A small brushed motor drives a servo's gear train through this pinion. Heights are measured from the pinion's motor end.

- It stays on a plain 1 mm steel shaft without slipping at 1.25 mN·m, and turns at up to 18,000 rpm in both directions.
- It drives a plastic wheel of 31 teeth: module 0.3, pressure angle 25°, profile shift −1.1, tip radius 4.68 mm. The centres are 5.5 mm apart and the wheel spans heights 0.05 to 0.8 mm. The ratio is 31:7.
- The wheel is lowered over it from above during assembly.
- Mounted on the motor, it passes through a 4 mm hole.
- Another wheel turns overhead, at height 1.95 mm.
- Light grease, warm motor.
- 100,000 a year.

The ratio and the mating wheel fix seven teeth at module 0.3. So few teeth have thin roots, so the profile is shifted outward by 0.3 modules. The tip radius becomes 1.42 mm, which passes the 4 mm hole.

Only 0.27 mm of metal remains between root and bore. A plastic ring that thin would creep on a warm shaft and let go, so the pinion is brass C360. It is turned and drilled from rod, reamed, and then hobbed.

The bore is 0.985 mm, a press fit on the shaft, with a 1.2 mm mouth to start it straight. The pinion is 1.6 mm long, about twice what the mesh needs. The extra length adds grip and still leaves 0.35 mm under the wheel overhead. A 0.15 mm chamfer on the upper tips guides the large wheel on.

The part in build123d (millimetres):

```python
"""Motor pinion."""

from math import acos, cos, pi, radians, sin, tan
from build123d import *

PRESSURE_ANGLE = 25
PINION_1 = (0.3, 7, 0.3, 1.42, 0.765)
ROOT_ROUND = 0.4  # least height of the rounded root, in modules; here its one arc reaches up to the base circle, 0.62 modules
PINION_L = 1.6
PINION_CHAMFER = 0.15
PINION_BORE, PINION_MOUTH = 0.985, 1.2


def profile(points):
    """A polygon of (u, v) or (u, v, corner radius)."""
    with BuildSketch() as face:
        with BuildLine():
            Polyline([p[:2] for p in points], close=True)
        make_face()
        for p in points:
            if len(p) > 2:
                fillet(face.vertices().sort_by_distance((*p[:2], 0))[0], p[2])
    return face.sketch


def tip_radius(toothing):
    return toothing[3]


def toothed(toothing, first_tooth):
    """Involute spur teeth with rounded roots; first_tooth is the direction of one tooth's middle."""
    module, teeth, shift, tip, root = toothing
    pressure = radians(PRESSURE_ANGLE)
    base = module * teeth / 2 * cos(pressure)
    start = max(base, root + ROOT_ROUND * module)
    flank = [(0, 0.1, 0.3), (0.3, 0.62, 1)] if teeth < 30 else [(0, 0.45, 1)]

    def point(radius, tooth, side=0):
        """On the middle of a tooth, or on one of its flanks."""
        roll = acos(min(1, base / radius))
        half = (pi / 2 + 2 * shift * tan(pressure)) / teeth + tan(pressure) - pressure - tan(roll) + roll
        angle = radians(first_tooth + 360 * tooth / teeth) + side * half
        return radius * cos(angle), radius * sin(angle)

    with BuildSketch() as face:
        with BuildLine():
            for k in range(teeth):
                for side in (-1, 1):
                    for arc in flank:
                        ThreePointArc([point(start + f * (tip - start), k, side) for f in arc])
                ThreePointArc([point(tip, k, side) for side in (-1, 0, 1)])
                ThreePointArc(point(start, k, 1), point(root, k + 0.5), point(start, k + 1, -1))
        make_face()
    return face.sketch


with BuildPart() as pinion:
    extrude(toothed(PINION_1, 0), amount=PINION_L)
    tip = tip_radius(PINION_1)
    lead_in = profile([(tip - 2 * PINION_CHAMFER, PINION_L + PINION_CHAMFER), (tip + PINION_CHAMFER, PINION_L - 2 * PINION_CHAMFER), (tip + PINION_CHAMFER, PINION_L + PINION_CHAMFER)])
    revolve(Plane.XZ * lead_in, Axis.Z, mode=Mode.SUBTRACT)
    with Locations(Plane.XY.rotated((180, 0, 0))):
        CounterSinkHole(PINION_BORE / 2, PINION_MOUTH / 2, depth=PINION_L, counter_sink_angle=90)

result = pinion.part
```
